The forearm of a packing robot is a pair of parallel carbon tubes, 18 mm outside with a 1.5 mm wall, whose axes are 144 mm apart. Ball joints at their ends would let the pair lean over sideways, so two-part clamps tie the tubes together. This is a clamp's outer half. Taking the point midway between the tubes as datum, the inner half has M4 threads, 7 mm deep, at ±57 mm, and begins 0.5 mm beyond the tubes' common plane. When the tool is shoved sideways, the clamp must pass 34 Nm at each tube, shared by both halves. The tubes must be neither drilled nor crushed. The clamp travels with every pick, so grams count; 1200 halves are needed a year.

To hold undrilled tubes I clamp them in half-round grooves, milled in 6061. The half is 34 mm long on the tube, so 34 Nm becomes two forces of about 1.5 kN near its edges. Its face stands 0.5 mm back from the tubes' plane; with the other half that leaves a 1 mm slit, and the screws pull on the tubes, not on each other.

At 1.2 Nm an M4 screw pulls about 1.5 kN, which presses each tube with about 2.5 MPa, gentle enough for a thin wall. The heads sink into 8 mm counterbores, and M4 x 12 screws reach 6 mm into the threads.

A pocket of 100 x 28 mm takes out 67 g and leaves a 3 mm floor and 3 mm walls. Because the screws sit 15 mm inboard of the tubes, that thin middle bends: 22.5 Nm gives about 110 MPa, well under the alloy's yield. The ends stop at 80 mm, with edges rounded to 5.

CAD program (OpenSCAD, mm):

```openscad
// Outer brace.

$fn = 96;

PAIR_Y = 72;  // from midway between the tubes to each tube's axis; here it runs along x
CLEARANCE = 4.5;  // M4
ROD_D = 18;
BRACE_L = 34;
BRACE_SPAN = 160;
BRACE_T = 25;
BRACE_R = 5;
BRACE_SLIT = 1;
BRACE_SCREW_X = 57;
BRACE_SEAT = 5.5;
BRACE_CBORE_D = 8;
BRACE_POCKET = [100, 28, 6.5];  // length, width, corner radius
BRACE_FLOOR = 3;
eps = 0.01;

module rounded_rectangle(length, width, r) {
    offset(r = r)
        square([length - 2 * r, width - 2 * r], center = true);
}

// Side view: x along the span, y up.
module profile() {
    difference() {
        hull() {
            translate([-BRACE_SPAN / 2, BRACE_SLIT / 2])
                square([BRACE_SPAN, (BRACE_T - BRACE_SLIT) / 2 - BRACE_R]);
            for (i = [-1, 1])
                translate([i * (BRACE_SPAN / 2 - BRACE_R), BRACE_T / 2 - BRACE_R])
                    circle(r = BRACE_R);
        }
        for (i = [-1, 1])
            translate([i * PAIR_Y, 0])
                circle(d = ROD_D);
    }
}

module counterbored_hole() {
    cylinder(d = CLEARANCE, h = BRACE_T / 2 + eps);
    translate([0, 0, BRACE_SEAT])
        cylinder(d = BRACE_CBORE_D, h = BRACE_T / 2 - BRACE_SEAT + eps);
}

difference() {
    rotate([90, 0, 0])
        linear_extrude(height = BRACE_L, center = true)
            profile();
    linear_extrude(height = BRACE_T / 2 - BRACE_FLOOR)
        rounded_rectangle(BRACE_POCKET[0], BRACE_POCKET[1], BRACE_POCKET[2]);
    for (i = [-1, 1])
        translate([i * BRACE_SCREW_X, 0, 0])
            counterbored_hole();
}
```
